- Bracket that joins a work lamp to the front of a nylon fender. The driver tilts the lamp by hand, and it must stay put over bumps.
- Datum: the tilt axis, which runs across.
- Lamp: 0.28 kg, centred 55 mm ahead of the axis. Its lug is 20 mm wide and rounded to a 10 mm radius, with a hole for an M6 bolt. With the lamp square to the fender's seat, the neck ahead of the lug falls 11 degrees along its top and 6 along its underside. The lamp's back, 32 mm wide, starts 17 mm ahead of the axis.
- Tilt: from 13 degrees up to 89 degrees down, counted from square to the fender's seat, which leans back 24 degrees.
- Fender: a flat seat 34 mm wide and 30 mm high, 26 mm behind the axis, reached from behind through an 11.3 mm hole. A steel sleeve in the hole, with an 8.4 mm bore, takes an M8 screw.
- Rain must not collect in it.
- One for each side, 100 a year.

A 10 g bump on the lamp makes 0.28 × 98 × 0.055 = 1.5 N m about the tilt bolt. Friction on the lug has to hold that, which takes roughly 1 kN of clamping, easy for an M6. The difficulty is passing that force to the lug without bending a stiff fork.

So one ear has a plain 6.6 mm hole and the other a 10.2 mm hole. A loose sleeve slides through the larger one, and the nut presses it on the lug, which is clamped against the opposite ear. The ears never have to flex.

The block is milled from 6061. It is 32 by 28 mm at the back, which leaves 1 mm of the seat all round. Its pocket is open in front and below, so the lug can swing down and water runs out. A 3.5 mm roof covers it. The back wall is 12 mm thick and tapped M8 for a screw from inside the fender. Shallow panels, 0.8 mm deep, are milled into both sides.

CAD program (CadQuery, mm):

```python
"""Lamp clevis."""

import cadquery as cq

SIDES = (-1, 1)
LUG_PLAY = 0.3
LUG_W = 20
LUG_R = 10
CLEVIS_W = 32
CLEVIS_H = 28
CLEVIS_BACK = 26
CLEVIS_FRONT = 12
CLEVIS_WALL = 14
CLEVIS_RIM, CLEVIS_RECESS = 3, 0.8
CLEAR = {3: 3.4, 4: 4.5, 5: 5.5, 6: 6.6, 8: 9, 10: 10.5}
EAR_X = CLEVIS_W / 2 - CLEVIS_RECESS

length = CLEVIS_BACK + CLEVIS_FRONT
body = (
    cq.Workplane("XY")
    .box(CLEVIS_W, length, CLEVIS_H, centered=(True, False, True))
    .translate((0, -CLEVIS_FRONT, 0))
    .edges("|X and <Y and >Z").fillet(3)
    .edges("|X and <Y and <Z").fillet(10)
)

pocket = (
    cq.Workplane("XY")
    .box(LUG_W + LUG_PLAY, length - CLEVIS_WALL + 10, CLEVIS_H, centered=False)
    .translate((-LUG_W / 2, -CLEVIS_FRONT - 8, LUG_R + 0.5 - CLEVIS_H))
    .edges("|Z and >Y").fillet(3.5)
)
body = body.cut(pocket)

for s in SIDES:
    panel = (
        cq.Workplane("YZ", origin=(s * EAR_X, 0, 0))
        .center((CLEVIS_BACK - CLEVIS_FRONT) / 2, 0)
        .rect(length - 2 * CLEVIS_RIM, CLEVIS_H - 2 * CLEVIS_RIM)
        .extrude(s * CLEVIS_RECESS)
        .edges("|X and (>Y or >Z)").fillet(3.5)
        .edges("|X and <Y and <Z").fillet(7)
    )
    body = body.cut(panel)

stem_hole = cq.Workplane("XZ", origin=(0, CLEVIS_BACK, 0)).circle(8 / 2).extrude(CLEVIS_WALL - 2)
body = body.cut(stem_hole)

for s, d in zip(SIDES, (CLEAR[6], 10.2)):
    ear_hole = (
        cq.Workplane("YZ", origin=(s * EAR_X, 0, 0))
        .circle(d / 2)
        .extrude(-s * (EAR_X - LUG_W / 2))
    )
    body = body.cut(ear_hole)

result = body
```
